A litter drum is turned and carried at its back by this part. Datum is its seat on the drum, rearward positive. The drum offers six screw bosses at radius 120, a centring ring 22.6 mm across and 4.5 high, 10 mm of free depth in front (15 beyond radius 143), and two magnet cups, 16 wide, at radii 70 and 100 in line with bosses, which must be shut. The driving pinion has 18 teeth, module 2.5, lies 172.5 below the axis and spans -13 to 3; its tooth force is at most 102 N, and the drum should turn 6.67 times slower. A ball bearing, 25 x 37 x 7, sits from 12 to 19 and takes up to 85 N from the drum with a cat in it. A fixed bracket starts at 8, and the drum pushes toward it with up to 16 N. It must stand washing. 30,000 a year.

Ratio and centre distance give 120 teeth. Acetal runs unlubricated and takes water, and moulding the bearing's stub on saves a separate shaft and its alignment.

At 15 mm width the tooth root sees 102 / (15 x 2.5 x 0.45) = 6 MPa. Weight and tooth force add up to 133 N on the stub, 13 mm from the web: 1.3 MPa in its tube.

Rim and stub are joined by six spokes, 24 wide and 2.5 thick, in line with the bosses, so two of them shut the magnet cups. Two ribs on each spoke, 1.6 x 7, pass beside the cups and meet in a hoop. They carry the drum's push to a collar that ends 0.4 short of the bracket and runs on it.

The stub is cored for even walls, and its bore slips over the centring ring. Eight thin ribs stand 0.04 over the bearing's bore radius and crush to fit. The stub ends 0.2 inside the bearing, so that a screwed washer can clamp the ring.

CAD program (build123d, mm):

```python
"""Globe gear. Toothed rim, six ribbed spokes, thrust collar and the hollow stub for bearing 6805."""

import math
from build123d import *

WALL = 2.4  # shells
DRAFT, FINE_DRAFT = 1, 0.6  # degrees: walls and posts; screw bosses, ribs and bores
ROOT_R = WALL / 4
BIG = 3.5
MODULE = 2.5
GEAR_TEETH = 120
BACKLASH = 0.5
GEAR_Y, GEAR_W, GEAR_WEB, GEAR_SCREW_R = 213, 15, 2.5, 120
GEAR_RIB_T, GEAR_RIB_H, GEAR_RIB_OFF, GEAR_RIB_END, GEAR_HOOP_R = 1.6, 7, 10, 128, 26  # two ribs on each spoke pass the magnets' cups and meet in a hoop
BEARING_BORE = 25
BEARING_W = 7
BEARING_Y = 225
BRACKET_Y = 221


def sin(angle):
    return math.sin(math.radians(angle))


def cos(angle):
    return math.cos(math.radians(angle))


def tan(angle):
    return math.tan(math.radians(angle))


def polar(radius, angle):
    return radius * cos(angle), radius * sin(angle)


SIDES = (-1, 1)
FLIP = Rot(180, 0, 0)
FROM_REAR = Location(Plane((0, 0, 0), x_dir=(-1, 0, 0), z_dir=(0, 1, 0)))  # x and y as seen from the rear
GEAR = Pos(0, GEAR_Y, 0) * FROM_REAR
GEAR_SEATS = [GEAR * Pos(*polar(GEAR_SCREW_R, 30 + 60 * k), GEAR_WEB) for k in range(6)]


def peg(d, root, tip, draft=DRAFT):
    """A drafted round post along z, d across at its tip."""
    return Solid.make_cone(d / 2 + abs(tip - root) * tan(draft), d / 2, abs(tip - root), Plane((0, 0, root), x_dir=(1, 0, 0), z_dir=(0, 0, tip - root)))


def block(width, length, root, tip, corner=0, draft=DRAFT):
    """A drafted rib or box along z, width by length at its root."""
    with BuildPart() as part:
        with BuildSketch():
            RectangleRounded(width, length, corner) if corner else Rectangle(width, length)
        extrude(amount=abs(tip - root), taper=draft)
    return Pos(0, 0, root) * (part.part if tip > root else FLIP * part.part)


def turned(*profile):
    """A solid about z from its (radius, z) corners."""
    with BuildPart() as part:
        with BuildSketch(Plane.XZ):
            Polygon(*profile, align=None)
        revolve(axis=Axis.Z)
    return part.part


def pilots(seats, grip, screw, depth):
    """Cored pilot holes with a lead-in."""
    r = 0.385 * screw
    hole = turned((0, 0.2), (screw / 2 + 0.1, 0.2), (screw / 2 + 0.1, 0), (r, -0.6), (r - depth * tan(0.55), -depth), (0, -depth))
    return [seat * Pos(0, 0, -grip) * hole for seat in seats]


def clearances(seats, grip, screw):
    return [seat * Solid.make_cylinder(screw / 2 + 0.2, grip + 0.4, Plane((0, 0, -grip - 0.2))) for seat in seats]


def tooth_outline(teeth, z, slim):
    """Involute teeth of 20 degrees as arcs, all faces set back by slim."""
    pitch_r = MODULE * teeth / 2
    involute = lambda r: math.degrees(math.tan(a := math.acos(min(pitch_r * cos(20) / r, 1))) - a)
    half = lambda r: math.degrees((math.pi * MODULE / 4 - BACKLASH / 8 - 1.1 * slim) / pitch_r) + involute(pitch_r) - involute(r)
    radii = [pitch_r - 1.25 * MODULE - slim, pitch_r, pitch_r + MODULE - slim]
    edges = []
    for k in range(teeth):
        turn = 360 * k / teeth
        rise, fall = ([(*polar(r, turn + side * half(r)), z) for r in radii] for side in SIDES)
        after = (*polar(radii[0], turn + 360 / teeth - half(radii[0])), z)
        edges += [Edge.make_three_point_arc(*rise), Edge.make_line(rise[2], fall[2]), Edge.make_three_point_arc(*fall[::-1]), Edge.make_line(fall[0], after)]
    return Wire(edges)


def toothed(teeth, root, tip):
    return Solid.make_loft([tooth_outline(teeth, root, 0), tooth_outline(teeth, tip, abs(tip - root) * tan(FINE_DRAFT))], ruled=True)


def stub_hollow():
    seat = BEARING_Y - GEAR_Y
    return turned((4.1, -1), (11.7, -1), (11.5, seat - 2.5), (10.1, seat - 2.5), (10, seat + 4.3), (3.9, seat + 4.3), (3.7, seat - 6.5), (0, seat - 6.5), (0, -1))


rim_r, seat = MODULE * (GEAR_TEETH / 2 - 1.25) - 3, BEARING_Y - GEAR_Y
with BuildPart() as gear:
    add(toothed(GEAR_TEETH, GEAR_WEB, GEAR_WEB - GEAR_W))
    add(peg(2 * rim_r, GEAR_WEB - GEAR_W - 1, 0), mode=Mode.SUBTRACT)
    rib = block(2 * GEAR_RIB_END, GEAR_RIB_T, 1, -GEAR_RIB_H, draft=FINE_DRAFT)  # the ribs carry the globe's thrust to the collar
    add([peg(2 * GEAR_HOOP_R, 1, -GEAR_RIB_H, FINE_DRAFT), *(Rot(0, 0, 30 + 60 * k) * Pos(0, side * GEAR_RIB_OFF, 0) * rib for k in range(3) for side in SIDES)])
    add(peg(2 * (GEAR_HOOP_R - GEAR_RIB_T), -GEAR_RIB_H - 1, 0, FINE_DRAFT), mode=Mode.SUBTRACT)
    fillet(gear.edges().filter_by_position(Axis.Z, -0.01, 0.01).filter_by(lambda edge: (edge @ 0).length < GEAR_RIB_END + 1), ROOT_R)
    with BuildSketch() as windows:
        Circle(rim_r - 12)
        Circle(42, mode=Mode.SUBTRACT)
        with PolarLocations(0, 3, start_angle=30, angular_range=180):
            Rectangle(400, 24, mode=Mode.SUBTRACT)
        fillet(windows.vertices(), 6)
    extrude(amount=GEAR_WEB, mode=Mode.SUBTRACT)
    r, end = BEARING_BORE / 2, seat + BEARING_W - 0.2
    add(turned((0, 1), (14.4, 1), (14.2, seat), (r - 0.2, seat), (r - 0.3, end - 0.5), (r - 0.8, end), (0, end)))
    crush_rib = Pos(r - 0.66, 0, 0) * turned((0, seat - 1), (0.7, seat - 1), (0.7, end - 1.5), (0.1, end - 0.5), (0, end - 0.5))  # they take up the moulding's scatter
    add([Rot(0, 0, 45 * k) * crush_rib for k in range(8)])
    add(turned((17.4, 1), (19.8, 1), (19.6, BRACKET_Y - GEAR_Y - 0.4), (17.6, BRACKET_Y - GEAR_Y - 0.4)))
    add([stub_hollow()] + pilots([Pos(0, 0, end)], 0, BIG, 11.3) + clearances([GEAR.inverse() * place for place in GEAR_SEATS], GEAR_WEB, BIG), mode=Mode.SUBTRACT)

result = gear.part
```
